Under a drone's body, a well 80 mm square opens up to the live power board and holds its 8 mm battery leads, and it needs a removable cover against stubble, wet clay and fingers. With the well's centre as datum, the flat land round it is 108 mm square and has M3 threaded inserts at (±49, ±30) mm; the leads leave both ways along x through channels 26 mm wide, each closed by a rubber block from 46 to 50 mm out, which the cover must support from below. The leads hang to within 3.5 mm of the cover, a branch may press on it with 100 N, and 40 are needed a year.

The cover must stay off live leads 3.5 mm away while a branch pushes on it. I take 2 mm 5052 sheet. Treated as a plate resting on the rim of the 80 mm well, it gives about 0.15 mm under 100 N in the middle.

It covers the whole 108 mm land, with 8 mm corner radii. At each end of the x axis a notch 26 mm wide and 4 mm deep stops it 50 mm from the centre. It therefore runs under the full thickness of the rubber blocks, yet leaves the channels free beyond them for the leads. Four 3.4 mm holes take the M3 screws.

The blank is laser-cut, tumbled so that its edges don't cut hands, and anodised against wet clay. It needs no bends.

CAD program (CadQuery, mm):

```python
"""Belly plate."""

import cadquery as cq

CLEAR = {2: 2.4, 3: 3.4, 4: 4.5, 5: 5.5}
LEAD_SLOT_W = 26
GROMMET_X = 46
GROMMET_T = 4
BELLY_HALF, BELLY_SCREW = 54, 47
PLATE_T = 2


def corners(x, y):
    return [(x, y), (-x, y), (-x, -y), (x, -y)]


BELLY_INSERTS = corners(BELLY_SCREW + 2, BELLY_SCREW - 17)

lead_slots = (
    cq.Workplane("XY")
    .pushPoints([(-BELLY_HALF, 0), (BELLY_HALF, 0)])
    .rect(2 * (BELLY_HALF - GROMMET_X - GROMMET_T), LEAD_SLOT_W)  # the plate runs on under the grommets
    .extrude(PLATE_T)
    .edges("|Z")
    .fillet(2)
)

plate = (
    cq.Workplane("XY")
    .rect(2 * BELLY_HALF, 2 * BELLY_HALF)
    .extrude(PLATE_T)
    .edges("|Z")
    .fillet(8)
    .cut(lead_slots)
    .faces(">Z")
    .workplane(origin=(0, 0, 0))
    .pushPoints(BELLY_INSERTS)
    .hole(CLEAR[3])
)

result = plate
```
